Three diodes on a spinning half-ring need a common conductor that also cools them. Positions are from the shaft axis, with angles from the half's middle; heights are from the plate's underside.

- Diodes: 20 mm hexagon seats with M6 studs, radius 93.5, at 0° and ±52°. The studs are 11.1 mm long and must keep 7 mm in the thread below a 1.8 mm washer. Hole positions scatter with the moulded base.
- M5 studs at radius 98.5, ±80.5°: the field terminal at the positive angle, a 34 g surge protector at the other.
- Phase terminals at radius 120, 0° and ±60°: 18 mm insulating posts through the plate's level, with live 11.8 mm flanges 9 mm up.
- Keep 5.5 mm from those flanges, from the 115 mm shaft and from a mirrored plate of opposite pole across the shaft's centre plane.
- Outside radius at most 140 mm.
- 70 A, 77 W of heat, 50 °C moving air, 2,250 rpm.
- Yearly need: 2,000.

Aluminium 5052-H32 conducts current and heat while keeping the spinning mass near 90 g. The diode stud sets the thickness: 11.1 − 1.8 − 7 leaves 2.3 mm, so I use 2.28 mm sheet.

The half ring runs from radius 68 to 122.5 mm. Its narrowest section is 35 × 2.28 = 80 mm², which carries 70 A at 0.9 A/mm². Both faces stay bare for the contacts.

Notches of 20 mm diameter clear the phase posts and leave 7.9 mm diagonally to the live flanges. The inner edge is 10.5 mm from the shaft. The ends stop 7 mm short of the centre plane, giving 14 mm between opposite plates.

Diode holes are 7 mm for M6, to absorb the scatter of the base; the M5 holes are 6.5 mm. Corners are rounded, and one at the surge protector's end is cropped.

A flat outline with plain holes suits laser cutting, with no die to pay for at 2,000 a year.

The model, in build123d:

```python
"""Positive plate."""

from math import cos, radians, sin
from build123d import *

POSITIVE, NEGATIVE = SIDES = (-1, 1)  # left, right
DIODE_R, DIODE_ANGLES = 93.5, (52, 0, -52)
AC_R, AC_ANGLES = 120, (60, 0, -60)
END_R, END_ANGLE = 98.5, 80.5  # DC stud at one end, varistor at the other
PLATE_IN, PLATE_OUT, PLATE_END, PLATE_T, PLATE_CORNER = 68, 122.5, 7, 2.28, 2
NOTCH_D, NOTCH_CORNER, END_HOLE, CROP_Y = 20, 1.2, 6.5, 115
DIODE_HOLE = 7  # ISO 273 coarse, for the scatter of moulded centres


def polar(radius, *angles, z=0, side=NEGATIVE):
    """Points of a half, about the shaft's axis."""
    return [Vector(side * radius * cos(radians(a)), radius * sin(radians(a)), z) for a in angles]


side = POSITIVE

with BuildPart() as plate:
    with BuildSketch() as outline:
        Circle(PLATE_OUT)
        Circle(PLATE_IN, mode=Mode.SUBTRACT)
        split(bisect_by=Plane((side * PLATE_END, 0, 0), z_dir=(side, 0, 0)))
        fillet(outline.vertices().group_by(lambda v: round(abs(v.X)))[0], PLATE_CORNER)
        with Locations(polar(AC_R, *AC_ANGLES, side=side)):
            Circle(NOTCH_D / 2, mode=Mode.SUBTRACT)
        fillet([v for v in outline.vertices(Select.LAST) if Vector(v).length > AC_R], NOTCH_CORNER)
        if side == POSITIVE:  # its corner at the varistor end is cropped
            split(bisect_by=Plane((0, -CROP_Y, 0), z_dir=(0, 1, 0)))
            fillet(outline.vertices().group_by(Axis.Y)[0], NOTCH_CORNER)
    extrude(amount=PLATE_T)
    with Locations(polar(DIODE_R, *DIODE_ANGLES, side=side)):
        Hole(DIODE_HOLE / 2)
    with Locations(polar(END_R, END_ANGLE, -END_ANGLE, side=side)):
        Hole(END_HOLE / 2)

result = plate.part
```
